The sheet gripper needs a main beam. It hangs from two cross arms behind it, at x ±170 mm from its middle. Each arm's end is 90 mm high and has two M8 threads, one above the other, 45 mm apart, to pull the beam against it.

Along its front and underside it carries four suction cups, at x ±225 and ±675. The mounts reach up to 35 mm beyond the outer cups, and each cup can pull with 52 N. Three ejector brackets, a sensor post and the air lines share the beam. Shops will move cups and brackets along it for other blanks, with a hex key and no drilling.

The gripper's stand takes 1,500 mm. The robot swings the beam all day in oil mist, so keep it light. Build rate is 600 a year.

Mounts that move without drilling call for slots, so the beam is a stock 45 × 90 mm aluminium profile with 8 mm slots on all four sides. It only needs sawing and four holes.

It stands on edge, which matches the cross arms' ends and makes it roughly four times as stiff against the cups' pull as lying flat. The outer cup acts 505 mm beyond its arm: 52 N × 505 mm = 26 N m. Counting only the top and bottom skins, that is under 3 MPa and less than 0.1 mm of sag.

The outermost mounts end at 675 + 35 = 710 mm, so I cut the beam to 1,440 mm, 10 mm more at each end. Four 9 mm holes go right through, at x ±170 and 22.5 mm above and below the middle, and long M8 screws clamp the full section to the arms.

CAD program (CadQuery, mm):

```python
"""Gripper beam."""

import cadquery as cq

CLEARANCE = {3: 3.4, 4: 4.5, 5: 5.5, 6: 6.6, 8: 9, 10: 11, 12: 13.5, 16: 17.5, 20: 22}

BEAM_W, BEAM_H, BEAM_L = 45, 90, 1440
CORES, SLOT_LIP = (-BEAM_H / 4, BEAM_H / 4), 4.5
CROSS_ARMS = (-170, 170)
BEAM_SCREWS = [(x, z) for x in CROSS_ARMS for z in CORES]  # into the cross arms' cores


def octagon(across, corner):
    a, b = across / 2, across / 2 - corner
    return [(a, -b), (a, b), (b, a), (-b, a), (-a, b), (-a, -b), (-b, -a), (b, -a)]


def beam_section():
    """Outline and voids (y, z) of a 45 x 90 profile with six 8 mm slots and two ribbed cores."""
    slot = [(-4, 0), (-4, SLOT_LIP), (-9.5, SLOT_LIP), (-9.5, 7), (-5, 12.2), (5, 12.2), (9.5, 7), (9.5, SLOT_LIP), (4, SLOT_LIP), (4, 0)]
    w, h = BEAM_W / 2, BEAM_H / 2
    half = [(-w + 2, -h)] + [(a, b - h) for a, b in slot] + [(w - 2, -h), (w, -h + 2)] + [(w - b, c + a) for c in CORES for a, b in slot] + [(w, h - 2)]
    middle = [(way * y, way * z) for way in (1, -1) for y, z in ((7, -16), (14, -10), (20, -10), (20, 10), (14, 10), (7, 16))]
    corners = [[(a * (w - 6.5) + y, b * (h - 6.5) + z) for y, z in octagon(8, 1)] for a in (-1, 1) for b in (-1, 1)]
    return half + [(-y, -z) for y, z in half], [middle, *corners, *([(y, c + z) for y, z in octagon(6, 1.8)] for c in CORES)]


outline, voids = beam_section()
section = cq.Workplane("YZ").polyline(outline).close()
for void in voids:
    section = section.polyline(void).close()
bar = section.extrude(BEAM_L / 2, both=True)

result = (
    bar.copyWorkplane(cq.Workplane("XZ", origin=(0, -BEAM_W / 2, 0)))
    .pushPoints(BEAM_SCREWS)
    .hole(CLEARANCE[8])
)
```
